A castored stand carries a robot between factories, 345 kg in all, and this member joins its front and rear cross tubes, which are 80 mm high, lie level with each other and leave 1,125 mm between their facing sides. Measured from the front end, a welded column that holds the robot stands on the member's top from 940 mm to the rear end, and up to 1.7 kN pushes up at the front cross tube's centreline, 40 mm ahead of that end and as much as 317 mm to one side. The stand is painted, gets rolled over door sills and yard joints, and is needed 200 times a year.

The push at the front bends the member and, because it can act off-centre, twists it too. A closed section handles both, so I take 80 x 80 x 4 square tube in S235, which welds flush to the cross tubes.

Bending is greatest at the column: 1.7 kN x 0.98 m = 1.67 kN m, or about 60 MPa, which leaves room for knocks on a 235 MPa steel. The twist of 0.54 kN m adds some 12 MPa of shear.

The piece is sawn square to 1,125 mm and needs no other shaping. Welding closes both ends, so a 5 mm hole in the underside lets the hot air out. It sits at mid-length, where the bending moment is about 60% of its peak.

The part in FreeCAD (millimetres):

```python
"""Stand spine. It runs along z from its front end; +y is its underside."""

import FreeCAD as App
import Part
from FreeCAD import Vector

TUBE, TUBE_WALL, TUBE_R = 80, 4, 8
FRONT_TUBE_Y = -1160
REAR_TUBE_Y = 45
SPINE = REAR_TUBE_Y - FRONT_TUBE_Y - TUBE


def rounded_bar(size, length, r):
    """A square bar centred on z, with its long edges rounded."""
    bar = Part.makeBox(size, size, length, Vector(-size / 2, -size / 2, 0))
    long_edges = [e for e in bar.Edges if abs(e.tangentAt(e.FirstParameter).z) > 0.9]
    return bar.makeFillet(r, long_edges)


def stand_tube(length):
    outside = rounded_bar(TUBE, length, TUBE_R)
    inside = rounded_bar(TUBE - 2 * TUBE_WALL, length, TUBE_R - TUBE_WALL)
    return outside.cut(inside)


vent = Part.makeCylinder(5 / 2, TUBE, Vector(0, 0, SPINE / 2), Vector(0, 1, 0))
result = stand_tube(SPINE).cut(vent)  # vents the closed tube for welding

Part.show(result)
```
